Under a floor robot's nose, a beam carries both front wheels and rocks about a fore-and-aft pivot so that all four tyres touch the floor; 200 are needed a year. Measured from the midpoint of the wheels' common axis, the tyres' middles lie 212 mm out, and each fixed 15 mm axle, with level flats 13 mm apart, is gripped from 120 to 156 mm out above a cap with M6 screws at 138 mm, 14 mm before and behind the axis, while a 6.5 mm motor lead leaves its inner end at 119 mm and turns rearward. The pivot is a 12 mm screw 5 mm above the axis, in two 14 mm bushes with 1 mm flanges, between ears 63.9 mm apart that scatter by 0.5 mm; a plate 22 mm above the axis must stop the rocking at 1.3° through 3 mm pads, 20 mm square and centred 120 mm out, and one wheel may carry 320 N.

The beam must grip two axles in line and turn freely between ears of uncertain spacing. I mill it from 6061-T6 bar in two set-ups, with the pivot bore reamed in a jig.

It is 312 mm long and 61.1 mm wide. With both bush flanges that leaves 0.8 mm of end play, more than the ears' 0.5 mm scatter. The top lies 16 mm above the axis, so a 3 mm pad has 3 mm of travel; at the pad's outer edge, 130 mm out, that is 1.3°.

Each axle slot is 15.1 mm wide and 12.8 mm deep. The 13 mm flats stand 0.2 mm proud, so the cap clamps the axle and not the beam. The M6 threads are 15 mm deep.

Pockets in the underside save weight, and a notch at the rear lets each lead out. At the notch, even without the pad's support, 320 N × 126 mm on about 1,100 mm³ gives 37 MPa, low for this alloy.

The part in CadQuery (millimetres):

```python
"""Rocker."""

import cadquery as cq

TYRE_D = 170
AXLE_Z = TYRE_D / 2
PLATE = 3.04
FLATS = 13
CLAMP_X = 138
CLAMP = (36, 78)
CLAMP_BOTTOM = 0.2 - FLATS / 2
CLAMP_SLOT, CLAMP_CORNER, LEAD_IN = 15.1, 3, 0.5
CLAMP_CAP_BOLTS, CLAMP_TAP = [(0, -14), (0, 14)], 15
PIVOT_Z = 90
PIVOT_LENGTH = 70
BUSH = (14, 20, 1, 15)
ROCKER_PLAY = 0.8  # along the pivot; the width between the ears scatters by 0.5
ROCKER, ROCKER_TOP, ROCKER_POCKET, ROCKER_NOTCH = (2 * CLAMP_X + CLAMP[0], PIVOT_LENGTH - 2 * PLATE - 2 * BUSH[2] - ROCKER_PLAY), 16, (22, 116, 44), (86, 116)  # pocket: from, to, width
ROCKER_BOLTS = [(side * CLAMP_X, y) for side in (1, -1) for _, y in CLAMP_CAP_BOLTS]


def tap_holes(points, z, d, depth, pitch, beyond=2.5):
    """Tapped blind holes up from z: the thread at its major diameter, the tap drill beyond it."""
    plane = cq.Workplane("XY", origin=(0, 0, z)).pushPoints(points)
    thread = plane.circle(d / 2).extrude(depth)
    drill = plane.circle((d - pitch) / 2).extrude(depth + beyond, combine=False)
    return thread.union(drill)


def rocker_pocket(side):
    """The underside's pocket on one side, open to the rear where the motor's lead leaves."""
    start, end, width = ROCKER_POCKET
    pocket = (
        cq.Workplane("XY", origin=(side * (start + end) / 2, 0, FLATS / 2))
        .rect(end - start, width)
        .extrude(-20)
        .edges("|Z")
        .fillet(8)
    )
    notch = (
        cq.Workplane("XY", origin=(side * sum(ROCKER_NOTCH) / 2, ROCKER[1] / 2, FLATS / 2))
        .rect(ROCKER_NOTCH[1] - ROCKER_NOTCH[0], ROCKER[1])
        .extrude(-20)
        .edges("|Z")
        .fillet(8)
    )
    return pocket.union(notch)


rocker = (
    cq.Workplane("XY", origin=(0, 0, CLAMP_BOTTOM))
    .rect(*ROCKER)
    .extrude(ROCKER_TOP - CLAMP_BOTTOM)
    .edges("|Z")
    .fillet(CLAMP_CORNER)
)
for side in (1, -1):
    slot = cq.Workplane("XY", origin=(side * CLAMP_X, 0, FLATS / 2)).rect(60, CLAMP_SLOT).extrude(-20)
    rocker = rocker.cut(rocker_pocket(side)).cut(slot)

rocker = (
    rocker.edges("|X")
    .edges(cq.selectors.BoxSelector((-ROCKER[0], -10, CLAMP_BOTTOM - 0.1), (ROCKER[0], 10, CLAMP_BOTTOM + 0.1)))
    .chamfer(LEAD_IN)
)
rocker = rocker.cut(tap_holes(ROCKER_BOLTS, CLAMP_BOTTOM, 6, CLAMP_TAP, 1, 3))

pivot = cq.Workplane("XZ", origin=(0, 0, PIVOT_Z - AXLE_Z)).circle(BUSH[0] / 2).extrude(ROCKER[1], both=True)
rocker = rocker.cut(pivot)

result = rocker
```
